- Need: 6,000 a year.
- Job: closes the top of a transformer core, so that flux rising in the middle leg can return down both outer legs.
- Lower core: three flush leg ends 25, 50 and 25 mm wide with 25 mm gaps, 150 mm overall and 66 mm deep. Its two upper outer edges are cut away by 1.5 mm at 45°.
- Flux: 1.3 T in the middle leg at 50 Hz; it should not rise in this piece.
- Winding: varnish and tape lie within 49 mm of the core's centre line and must not be scorched when the core is closed.
- Top face: carries a label of 76 x 23 mm.
- The closed core is varnished and baked.

The middle leg's flux splits in two, so this yoke needs half of the 50 mm leg's width: 25 mm high keeps it at 1.3 T. Length and depth follow the lower core, 150 x 66 mm. A piece of 25 x 150 mm is also what two facing 25 x 75 mm windows leave over when the lower sheets are stamped, so it costs no extra steel.

It is about 125 sheets of 0.5 mm M400-50A, stamped and interlocked in the die, and it goes on as one block.

I join it by welding at the outer faces only. A 1.5 mm cut on each lower corner meets the one on the leg below and makes a V groove 3 mm wide. From its root to the winding there are at least 24 mm, which spares the insulation. The legs themselves only butt. The flat top takes the label, and two 8 mm holes, 125 mm apart, stay empty.

CAD program (FreeCAD, mm):

```python
"""I stack."""

import FreeCAD as App
import Part
from FreeCAD import Vector

LEG = 25
STACK = 66
CORE_W = 6 * LEG
CORE_HOLE_D, WELD_NOTCH = 8, 1.5

y0 = -STACK / 2
sheet = Part.Face(Part.makePolygon([
    Vector(-CORE_W / 2 + WELD_NOTCH, y0, 0),
    Vector(CORE_W / 2 - WELD_NOTCH, y0, 0),
    Vector(CORE_W / 2, y0, WELD_NOTCH),
    Vector(CORE_W / 2, y0, LEG),
    Vector(-CORE_W / 2, y0, LEG),
    Vector(-CORE_W / 2, y0, WELD_NOTCH),
    Vector(-CORE_W / 2 + WELD_NOTCH, y0, 0),
]))
stack = sheet.extrude(Vector(0, STACK, 0))

for x in (-(CORE_W - LEG) / 2, (CORE_W - LEG) / 2):
    hole = Part.makeCylinder(CORE_HOLE_D / 2, STACK + 2,
                             Vector(x, y0 - 1, LEG / 2), Vector(0, 1, 0))
    stack = stack.cut(hole)

result = stack
Part.show(result)
```
